- Closes a steering servo's gear room, holds the upper shaft ends and mounts the servo in the car.
- Datum: middle of the servo's base, z up, mm.
- Below: case layer 40×19.4, seam z 26.3, lips 1 high set in 0.85. Screws Ø2 at (±17.7, ±7.4) form their thread here, tips at z 31.7.
- Car: bay 41×20.5; mounting face z 28.4; four grommets, seats Ø4.8 on 49.5×9.5, for a 2.3 flange.
- Pins Ø1.5, tops z 37.6: x −1.1, 69 N, mainly along y; x −10.2, 27 N.
- Output at x 9.7: bush 6×9×3 at z 36.8, 62 N; horn from z 41.
- Output lug, 2.6 wide, reach 6.9, z 32.4–35, to stop at ±95° from +x; 100 N at stall.
- Wheels: Ø17, x 9.7, to z 32.4; Ø14.9, x −1.1, z 32.7–36, recessed Ø9.2 above z 34.3; pinion Ø5.2, x −10.2, to z 36.
- −10 to 50 °C; 100,000 a year.

The pin at x −1.1 settles the inside. A socket that stopped above the wheel would bear on 0.95 mm, at 48 MPa. This one dips into the wheel's recess and bears on 2.65 mm: 69 / (1.5 × 2.65) = 17 MPa. A 0.9 mm brace runs across the roof in y, the way the load pushes.

Glass-filled nylon, injection moulded, forms sockets, stops and flanges in one piece. The side walls are 0.9 mm at the foot of the gear room, which leaves the 17 mm wheel about 0.25 mm a side.

Six crush ribs centre the output bush under a conical boss, with a 1 mm shoulder above it. The stops stand out from the side walls and are cored, so the outside doesn't sink. The screw bosses are cored up to the roof.

The grommet seats open outward through a 2.5 mm throat, so grommets push in from the end and stay there.

The part in build123d (millimetres):

```python
"""Top case."""

from math import cos, radians, sin, tan
from build123d import *

CASE_L, CASE_W, CORNER_R = 40, 19.4, 0.8  # at the upper seam
HIGH_SEAM = 26.3
SEAM_BREAK = 0.1
DRAFT, WALL, INSIDE_R = 0.5, 1.1, 0.4
SCREW_X, SCREW_Y, COLUMN_R = 17.7, 7.4, 2.2
SCREW_HOLE = 2.2
SCREW_PILOT = 1.7
LIP_H = 1
LIP_INSET = 0.85
LIP_PLAY = 0.05
LEAD_IN = 0.3
CRUSH_R, SEAT_PLAY, SEAT_GRIP = 0.35, 0.06, 0.08  # a ribbed seat is this much wider than what it holds, and its ribs this much tighter
SHOULDER_Z, PLATEAU_Z, PLATEAU_W, PLATEAU_DRAFT, EDGE_BLEND = 38.4, 39, 17.2, 5, 0.15
SHOULDER = [(-CASE_L / 2, 34.7), (-3, SHOULDER_Z), (16, SHOULDER_Z), (CASE_L / 2, 36.1)]
NOSE_X, NOSE_R, NOSE_RUN, NOSE_DROP, NOSE_CROWN = -14.6, 41, 4, 4.7, 14
TAIL_X, TAIL_SLOPE = 18.2, 19
PANEL_X, PANEL_L, PANEL_W, PANEL_DEPTH = -7.6, 10.8, 15.6, 0.5
DIMPLE_X, DIMPLE_Y, DIMPLE_D, DIMPLE_DEPTH = -4.2, 5.6, 2, 0.3
WAVE_X, WAVE_RISE, WAVE_SPAN, WAVE_W = -0.2, 1.3, 7.6, 1.2
CONE_D, CONE_TOP_D, CONE_Z, RING_D, RING_Z, SHAFT_HOLE = 14.4, 11, 40.4, 10.3, 40.8, 6.3
FLANGE_L, FLANGE_W, FLANGE_Z, FLANGE_T, FLANGE_DRAFT = 54.8, 19.3, 28.4, 2.3, 3
SEAT_D, SEAT_PITCH, THROAT_W = 4.8, (49.5, 9.5), 2.5  # standard servo bay: four grommets on M3 screws
RIB_L, RIB_W, RIB_H = 47.5, 1.6, 0.7
TOP_WALL = 0.9
BOARD_T = 0.8
BOARD_Z = 3.15
MOTOR_L = 18
MOTOR_GAP = 0.15
BOARD_TOP = BOARD_Z + BOARD_T
MOTOR_Z = BOARD_TOP + MOTOR_GAP + MOTOR_L
PIN_CENTRES = 9.1
OUTPUT_CENTRES = 10.8
OUTPUT_X = 9.7
CENTRE_X = OUTPUT_X - OUTPUT_CENTRES
FAR_X = CENTRE_X - PIN_CENTRES
PIN_TOP = 37.6
PIN_END = 0.15
PIN_SLIP = 1.51
PIN_BOSS_D, FAR_BOSS_D, BRACE_T, BRACE_R = 3.6, 3.2, 0.9, 4.2  # a brace across the roof backs the centre pin's boss
END_PLAY, TOP_PLAY = 0.1, 0.2  # under and over the gears
THRUST_H, WHEEL_GAP = 0.2, 0.3  # the boss under the lowest gear, and the gap between wheels
WHEEL_T = [1, 1.7, 3.3, 5.7]
WEB_T = 1.6
DECK_T = 1
DECK_Z = MOTOR_Z + DECK_T
GEAR1_Z = DECK_Z + THRUST_H + END_PLAY
GEAR2_Z = GEAR1_Z + WHEEL_T[0] + WHEEL_GAP
GEAR3_Z = OUTPUT_Z = GEAR2_Z + WHEEL_T[1] + WHEEL_GAP
WHEEL3_Z = OUTPUT_Z + WHEEL_T[3] + WHEEL_GAP
GEAR_TOP = WHEEL3_Z + WHEEL_T[2]
BUSH_D = 9
BUSH_H = 3
BUSH_RIBS = 6
UPPER_BUSH_Z = RING_Z - 1 - BUSH_H
OVER_TRAVEL = 5
LUG_W = 2.6
LUG_H = 2.6
STOP_Y = 4.6
STOP_T = (2.6, 4.8)
SLOPE = tan(radians(DRAFT))
CORNERS = [(sx * SCREW_X, sy * SCREW_Y) for sx in (-1, 1) for sy in (-1, 1)]
UP = (Align.CENTER, Align.CENTER, Align.MIN)


def level(z):
    return Plane.XY.offset(z)


def drafted(plan, height, angle=DRAFT):
    """A level sketch extruded up (down, if height is negative), its sides leaning in by angle as they go."""
    way, prisms = (0, 0, 1 if height > 0 else -1), []
    for outline in plan.sketch.faces():
        with BuildPart() as prism:
            extrude(outline, amount=abs(height), dir=way)
            draft([face for face in prism.faces() if abs(face.normal_at().Z) < 0.5], Plane(outline.center(), z_dir=way), angle)
        prisms.append(prism.part)
    return prisms


def ribbed_seat(diameter, ribs, depth):
    """The hole for a round part, with crush ribs that centre it and a lead-in at z = 0"""
    with BuildPart() as seat:
        with BuildSketch():
            Circle((diameter + SEAT_PLAY) / 2)
            with PolarLocations((diameter - SEAT_GRIP) / 2 + CRUSH_R, ribs, 180 / ribs):
                Circle(CRUSH_R, mode=Mode.SUBTRACT)
        extrude(amount=depth)
        Cone(diameter / 2 + LEAD_IN / 2 + SEAT_PLAY, diameter / 2 - LEAD_IN / 2, LEAD_IN, align=UP)
    return seat.part


def plateau_block():
    """The raised part of the top: drafted sides, a round nose over the motor, a steep tail."""
    centre, foot = NOSE_X + NOSE_R, PLATEAU_Z - NOSE_DROP
    with BuildPart() as block:
        with BuildSketch(Plane.YZ):
            with Locations((0, foot)):
                Trapezoid(PLATEAU_W + 2 * NOSE_DROP * tan(radians(PLATEAU_DRAFT)), NOSE_DROP, 90 - PLATEAU_DRAFT, align=(Align.CENTER, Align.MIN))
        extrude(amount=CASE_L / 2, both=True)
        with BuildSketch(Plane.XZ):
            with BuildLine():
                RadiusArc((NOSE_X - NOSE_RUN, foot), (NOSE_X, PLATEAU_Z), NOSE_CROWN)
                Polyline((NOSE_X, PLATEAU_Z), (centre, PLATEAU_Z), (centre, foot), (NOSE_X - NOSE_RUN, foot))
            make_face()
        revolve(axis=Axis((centre, 0, 0), (0, 0, 1)), mode=Mode.INTERSECT)
        split(bisect_by=Plane((TAIL_X, 0, PLATEAU_Z), z_dir=(cos(radians(TAIL_SLOPE)), 0, sin(radians(TAIL_SLOPE)))), keep=Keep.BOTTOM)
        with BuildSketch(level(SHOULDER_Z)):  # the wavy groove between boss and panel
            with BuildLine():
                for x in (WAVE_X, WAVE_X - WAVE_W):
                    wave = Spline([(x + WAVE_RISE * (k % 2), k * WAVE_SPAN / 2) for k in range(-2, 3)], tangents=[(0, 1)] * 5)
                    Line((x, -CASE_W / 2), wave @ 0)
                    Line(wave @ 1, (x, CASE_W / 2))
                for y in (-CASE_W / 2, CASE_W / 2):
                    Line((WAVE_X, y), (WAVE_X - WAVE_W, y))
            make_face()
        extrude(amount=1, dir=(0, 0, 1), mode=Mode.SUBTRACT)
        with BuildSketch(level(PLATEAU_Z), mode=Mode.PRIVATE) as panel:
            with Locations((PANEL_X, 0)):
                RectangleRounded(PANEL_L, PANEL_W, 0.5)
        add(drafted(panel, -PANEL_DEPTH, PLATEAU_DRAFT), mode=Mode.SUBTRACT)
        fillet([edge for edge in block.edges() if edge.bounding_box().min.Z > PLATEAU_Z - EDGE_BLEND], EDGE_BLEND)
        with Locations(*[(DIMPLE_X, side * DIMPLE_Y, PLATEAU_Z - PANEL_DEPTH - DIMPLE_DEPTH) for side in (-1, 1)]):
            Cone(DIMPLE_D / 2 - DIMPLE_DEPTH, DIMPLE_D / 2, DIMPLE_DEPTH, align=UP, mode=Mode.SUBTRACT)
            Cone(0.4, 0.25, 0.2, align=UP)
    return block.part


def flange_plate():
    """Both mounting flanges, with their open seats and ribs."""
    with BuildPart() as plate:
        with BuildSketch(level(FLANGE_Z)):
            RectangleRounded(FLANGE_L, FLANGE_W, CORNER_R)
        extrude(amount=FLANGE_T, taper=FLANGE_DRAFT)
        fillet(plate.edges().group_by(Axis.Z)[-1], 0.2)
        with BuildSketch(level(FLANGE_Z + FLANGE_T), mode=Mode.PRIVATE) as seats:
            with GridLocations(*SEAT_PITCH, 2, 2):
                Circle(SEAT_D / 2)
            with GridLocations(FLANGE_L, SEAT_PITCH[1], 2, 2):
                Rectangle(SEAT_D, THROAT_W)
        add(drafted(seats, -FLANGE_T, 1), mode=Mode.SUBTRACT)
        with BuildSketch(level(FLANGE_Z + FLANGE_T)):
            SlotOverall(RIB_L, RIB_W)
        extrude(amount=RIB_H, taper=FLANGE_DRAFT)
        fillet(plate.edges().group_by(Axis.Z)[-1], 0.2)
    return plate.part


def top_skin():
    """The top case before it is hollowed."""
    with BuildPart() as skin:
        with BuildSketch(level(FLANGE_Z)) as plan:
            RectangleRounded(CASE_L, CASE_W, CORNER_R)
        extrude(amount=PLATEAU_Z - FLANGE_Z, taper=DRAFT)
        with BuildSketch(Plane.XZ):
            Polygon((-CASE_L / 2, 0), (CASE_L / 2, 0), *reversed(SHOULDER), align=None)
        extrude(amount=CASE_W, both=True, mode=Mode.INTERSECT)
        fillet([edge for edge in skin.edges() if edge.bounding_box().min.Z > FLANGE_Z + 1], 0.25)
        extrude(plan.sketch, amount=HIGH_SEAM - FLANGE_Z)
        chamfer(skin.edges().group_by(Axis.Z)[0], SEAM_BREAK)
        add(plateau_block())
        add(flange_plate())
        with Locations((OUTPUT_X, 0, PLATEAU_Z)):
            Cone(CONE_D / 2, CONE_TOP_D / 2, CONE_Z - PLATEAU_Z, align=UP)
            Cylinder(RING_D / 2, RING_Z - PLATEAU_Z, align=UP)
        fillet(skin.edges().group_by(Axis.Z)[-1], EDGE_BLEND)
    return skin.part


def nose_room(ceiling):
    """The hollow under the nose, where the pinion at x -10.2 stands higher than the ceiling under the sloping shoulder"""
    foot_x, foot_z = NOSE_X - NOSE_RUN + 2 * WALL, ceiling - NOSE_DROP + WALL
    with BuildPart() as room:
        with BuildSketch(Plane.XZ):
            Polygon((foot_x, foot_z), (CENTRE_X, foot_z), (CENTRE_X, ceiling), (NOSE_X + WALL, ceiling), align=None)
        extrude(amount=PLATEAU_W / 2 - WALL, both=True)
        draft(room.faces().filter_by(Axis.Y), level(ceiling), 2)
    return room.part


def screw_boss(height):
    """Cored right up to the roof"""
    with BuildPart() as boss:
        Cone(COLUMN_R - 0.1, COLUMN_R, height, align=UP)
        Cone(SCREW_PILOT / 2, SCREW_PILOT / 2 - SLOPE * height, height, align=UP, mode=Mode.SUBTRACT)
        Cone(SCREW_HOLE / 2, SCREW_PILOT / 2 - 0.05, LEAD_IN, align=UP, mode=Mode.SUBTRACT)
    return boss.part


def centre_brace(mouth, ceiling):
    """Across the roof, the way the tooth forces push the centre pin; its middle dips into the recess of the wheel on that pin"""
    clear_z = GEAR_TOP + WHEEL_GAP
    with BuildPart() as brace:
        with BuildSketch(Plane.YZ):
            half = [(PIN_BOSS_D / 2, mouth + LEAD_IN), (BRACE_R, clear_z), (CASE_W / 2, clear_z), (CASE_W / 2, ceiling)]
            Polygon(*half, *[(-y, z) for y, z in reversed(half)], align=None)
        extrude(amount=BRACE_T / 2, both=True)
    return brace.part


def stop_plan():
    """The two stops that the output's lug meets past the end of its travel; cored, so that the side wall does not sink"""
    skew, run = radians(OVER_TRAVEL), CASE_W / 2 - STOP_Y

    def across(y, wall):
        face_x = OUTPUT_X - LUG_W / 2 / cos(skew) - y * tan(skew)
        return [(face_x - wall, y), (face_x - STOP_T[0] - (STOP_T[1] - STOP_T[0]) * (y - STOP_Y) / run + wall, y)]

    with BuildSketch(level(WHEEL3_Z + LUG_H), mode=Mode.PRIVATE) as stops:
        Polygon(*across(STOP_Y, 0)[::-1], *across(CASE_W / 2, 0), align=None)
        Polygon(*across(STOP_Y + WALL, TOP_WALL)[::-1], *across(CASE_W / 2, TOP_WALL), align=None, mode=Mode.SUBTRACT)
        mirror(about=Plane.XZ)
    return stops


def gear_room():
    """The hollow of the top case, with its bosses and stops left standing"""
    rebate_z, ceiling = HIGH_SEAM + LIP_H + 0.2, SHOULDER_Z - WALL
    with BuildPart() as room:
        with BuildSketch(level(rebate_z)):
            Rectangle(CASE_L - 2 * TOP_WALL, CASE_W - 2 * TOP_WALL)
        extrude(amount=ceiling - rebate_z, taper=DRAFT)
        with BuildSketch(Plane.XZ):
            Polygon((-CASE_L / 2, 0), (CASE_L / 2, 0), *[(x, z - WALL) for x, z in reversed(SHOULDER)], align=None)
        extrude(amount=CASE_W, both=True, mode=Mode.INTERSECT)
        fillet([edge for edge in room.edges() if edge.bounding_box().min.Z > FLANGE_Z], INSIDE_R)
        add(nose_room(ceiling))
        with BuildSketch(level(HIGH_SEAM)):  # the rebate for the middle case's lips
            Rectangle(CASE_L - 2 * (LIP_INSET - LIP_PLAY), CASE_W - 2 * (LIP_INSET - LIP_PLAY))
        extrude(amount=rebate_z - HIGH_SEAM, taper=1)
        with Locations(*[(x, y, HIGH_SEAM) for x, y in CORNERS]):
            add(screw_boss(ceiling - HIGH_SEAM), mode=Mode.SUBTRACT)
        with Locations((CENTRE_X, 0, 0)):
            add(centre_brace(WHEEL3_Z + WEB_T + TOP_PLAY, ceiling), mode=Mode.SUBTRACT)
        for x, boss_d, seat_z, lead_in in ((CENTRE_X, PIN_BOSS_D, WHEEL3_Z + WEB_T, LEAD_IN), (FAR_X, FAR_BOSS_D, GEAR_TOP, LEAD_IN / 2)):
            mouth = seat_z + TOP_PLAY
            with Locations((x, 0, mouth)):  # a socket for the top of each gear pin
                Cylinder(boss_d / 2, ceiling - mouth, align=UP, mode=Mode.SUBTRACT)
                Cylinder(PIN_SLIP / 2, PIN_TOP + PIN_END - mouth, align=UP)
                Cone(PIN_SLIP / 2 + lead_in, PIN_SLIP / 2, lead_in, align=UP)
        stops = stop_plan()
        add(drafted(stops, -LUG_H, 1), mode=Mode.SUBTRACT)
        extrude(stops.sketch, amount=ceiling - WHEEL3_Z - LUG_H, mode=Mode.SUBTRACT)
        with Locations((OUTPUT_X, 0, UPPER_BUSH_Z)):
            Cylinder(BUSH_D / 2 + WALL, BUSH_H, align=UP, mode=Mode.SUBTRACT)
            add(ribbed_seat(BUSH_D, BUSH_RIBS, BUSH_H))
            Cylinder(SHAFT_HOLE / 2, RING_Z - UPPER_BUSH_Z, align=UP)
    return room.part


with BuildPart() as case:
    add(top_skin())
    add(gear_room(), mode=Mode.SUBTRACT)

result = case.part
```
